Test objects are bolted to the top face of a shaking platform. Design the plate that forms this face. Datum: centre of the face, x lengthwise, z up.

- Users' fixtures need M16 threads on a 150 mm grid over at least 1.9 x 1.6 m, and screws are changed for every test.
- 680 kg of payload at 11 g up loads it with 80 kN.
- A frame is welded underneath. Its corner posts reach x = ±1,033 and y = ±826.
- Three drums, 460 mm across, belong to the frame. Their axes are 810 mm from the centre, at 60°, 180° and 300°. The plate must cover them.
- A boss in each drum is located by two 10 mm dowels, 197 mm from the drum's axis and 70° either side of the direction to the centre.
- The finished table, about 820 kg, is lifted by this plate.
- Every kilogram costs acceleration.
- 12 a year.

The plate moves, so it is aluminium 6061-T6, which welds to the frame below. It is one piece, 2,175 x 1,870 x 47.6 mm and about 517 kg. The drums set the width: they reach 932 mm to each side, and the plate ends at 935.

M16 threads cut in aluminium would wear out with constant changes. The 168 grid holes are therefore tapped M24x1.5 for steel inserts, 14 by 12 over 1,950 x 1,650 mm. With their drill points they are about 35 mm deep, so 13 mm stays closed beneath and the frame keeps dry.

Welding bends a plate. The face is milled flat afterwards in one holding, and the grid is drilled then.

Six dowel holes, 16 mm deep, enter from below. Four M16 threads in the long edges, 665 mm either side of the middle, take lifting eyes without using the payload's grid. The hoist pulls across their screws, which would bend plain eye bolts, so they must be swivel eyes rated for side pull. If only two of them bear, with slings at 45°, each carries 580 kg. All outer edges are broken by 0.5 mm.

The part in build123d (millimetres):

```python
"""Top plate."""

import math
from typing import NamedTuple
from build123d import *

X, Y, Z = Vector(1, 0, 0), Vector(0, 1, 0), Vector(0, 0, 1)
EDGE_BREAK = 0.5  # on all outer edges
BOSS_ANGLES = (300, 60, 180)
TOP_L, TOP_W, TOP_T = 2175, 1870, 47.625
GRID, GRID_COUNT, LIFT_X = 150, (14, 12), 665
INSERT_D, INSERT_L = 24, 24
BOSS_R = 810
DOWEL_D, DOWEL_L, DOWEL_R, DOWEL_ANGLE = 10, 30, 197, 70


def polar(r, angle, z=0):
    return Vector(r * math.cos(math.radians(angle)), r * math.sin(math.radians(angle)), z)


def spot(at, z, x=None):
    """A place with its z along z, and its x as near to x as can be."""
    z = Vector(z).normalized()
    x = Vector(x) if x is not None else (X if abs(z.X) < 0.9 else Y)
    return Plane(Vector(at), x - z * x.dot(z), z).location


def point(place, *at):
    return (place * Pos(Vector(*at))).position


def outline(points, plane=Plane.XZ):
    """A sketch through points: by default the half section (radius, z) of a turned piece.
    A third number is the radius of the arc that arrives at its point."""
    with BuildSketch(plane) as sketch:
        with BuildLine():
            for a, b in zip(points, [*points[1:], points[0][:2]]):
                if len(b) == 3:
                    RadiusArc(a[:2], b[:2], b[2])
                elif math.dist(a[:2], b) > 1e-6:
                    Line(a[:2], b)
        make_face()
    return sketch.sketch


class Bore(NamedTuple):
    """A drilled hole. Where it is tapped, thread is (diameter, pitch, depth); tip is the drill's angle."""
    at: Vector
    way: Vector
    d: float
    depth: float
    thread: tuple = ()
    tip: int = 118

    def seat(self, sunk=0, x=None):
        """The place of a screw, plug or fitting in this hole."""
        return spot(self.at + self.way * sunk, -self.way, x)


COARSE = {4: 0.7, 5: 0.8, 6: 1, 8: 1.25, 10: 1.5, 12: 1.75, 16: 2, 20: 2.5}


def tapped(at, into, d, deep, pitch=None, drilled=None, tip=118):
    pitch = pitch or COARSE[d]
    return Bore(Vector(at), Vector(into), math.floor((d - pitch) * 10 + 1e-6) / 10, drilled or deep + 2 * pitch + 0.5, (d, pitch, deep), tip)


def drilled(at, into, d, depth, tip=118):
    return Bore(Vector(at), Vector(into), d, depth, (), tip)


def drill(holes):
    """Cuts the holes from the part that is being built."""
    drills = []
    for hole in holes:
        r, lead = hole.d / 2, 2 if hole.thread else 0.5
        mouth = [(hole.thread[0] / 2, -lead), (hole.thread[0] / 2, min(hole.thread[2], hole.depth)), (r, min(hole.thread[2], hole.depth))] if hole.thread else [(r, -lead)]
        cone = r / math.tan(math.radians(hole.tip / 2)) if hole.tip < 180 else 0
        section = outline([(0, -lead), *mouth, (r, hole.depth), (0, hole.depth + cone)], Plane(spot(hole.at, hole.way) * Plane.XZ.location))
        drills.append(revolve(section, Axis(hole.at, hole.way), mode=Mode.PRIVATE))
    if drills:
        add(drills, mode=Mode.SUBTRACT)


ENDS = (1, -1)
INSERT_HOLES = [tapped(((i - (GRID_COUNT[0] - 1) / 2) * GRID, (j - (GRID_COUNT[1] - 1) / 2) * GRID, 0), -Z, INSERT_D, INSERT_L + 3, 1.5, tip=140)
                for i in range(GRID_COUNT[0]) for j in range(GRID_COUNT[1])]
LIFT_HOLES = [tapped((end * LIFT_X, side * TOP_W / 2, -TOP_T / 2), -side * Y, 16, 32) for end in ENDS for side in (1, -1)]
BOSSES = [Rot(0, 0, angle) * Pos(BOSS_R, 0, 0) for angle in BOSS_ANGLES]
BOSS_DOWELS = [drilled(polar(DOWEL_R, 180 + side * DOWEL_ANGLE, -TOP_T), -Z, DOWEL_D, DOWEL_L / 2 + 3) for side in (1, -1)]
DOWELS = [point(boss, hole.at) for boss in BOSSES for hole in BOSS_DOWELS]
TOP_DOWELS = [drilled(at, Z, DOWEL_D, DOWEL_L / 2 + 1) for at in DOWELS]


def top_outline():
    with BuildSketch() as sketch:
        Rectangle(TOP_L, TOP_W)
        chamfer(sketch.vertices(), EDGE_BREAK)
    return sketch.sketch


def sunk(holes):
    return [hole.seat(hole.depth) for hole in holes if hole.tip == 180]


with BuildPart() as part:
    extrude(top_outline(), -TOP_T)
    chamfer(part.edges().filter_by(Plane.XY), EDGE_BREAK)
    drill(INSERT_HOLES + LIFT_HOLES + TOP_DOWELS)

result = part.part
```
